Design a driving wheel for a light indoor robot: 345 g, smooth tables and vinyl floors, at least 0.15 m/s. There are two on each robot, so 400 a year, and cost matters more than grip.

The axle lies 37 mm above the table and turns at 50 rpm. The wheel sits against the flat face of a double-arm horn, 2 mm thick. From the axle, the horn has a centring ring of 8.3 mm outside diameter that stands 1 mm out of that face, and two 2.2 mm holes at 7.5 mm to either side. Inside the ring is the head of the axle screw, 5.6 mm across and 2.4 mm high. A screwdriver must reach it from outside with the wheel in place.

If a child holds the wheel, the horn delivers 0.4 N m. A hand leaning on the robot puts 40 N on the rim.

The axle height gives a diameter of 74 mm, and at 50 rpm that is 0.19 m/s. A plain disc does the whole job, so I laser-cut it from 3 mm plywood and leave the rim bare. It slips at about 0.02 N m under the robot's own weight, which is plenty to move 345 g on a smooth floor.

The middle hole is 8.5 mm. It centres on the horn's ring with 0.1 mm all round, and leaves the axle screw open to a screwdriver.

Two M2 screws drive the disc through 2.2 mm holes at 15 mm centres. At 0.4 N m each carries 0.4 / 0.015 = 27 N, which on 2 × 3 mm of wood is 4.4 N/mm². Between each screw hole and the middle hole 2.15 mm of wood is left; the drive force runs across that strip and doesn't push into it. If only half the ring's height bears, the hand's 40 N is 40 / (8.3 × 0.5) = 10 N/mm² on the wood.

The part in OpenSCAD (millimetres):

```openscad
// Wheel.

$fn = 192;

SHEET = 3;
WHEEL_D = 74;
WHEEL_BORE = 8.5;
WHEEL_BOLT_PITCH = 15;
WHEEL_BOLT_HOLE = 2.2;

module wheel() {
    linear_extrude(SHEET)
        difference() {
            circle(d = WHEEL_D);
            circle(d = WHEEL_BORE);
            for (x = [-1, 1] * WHEEL_BOLT_PITCH / 2)
                translate([x, 0])
                    circle(d = WHEEL_BOLT_HOLE);
        }
}

wheel();
```
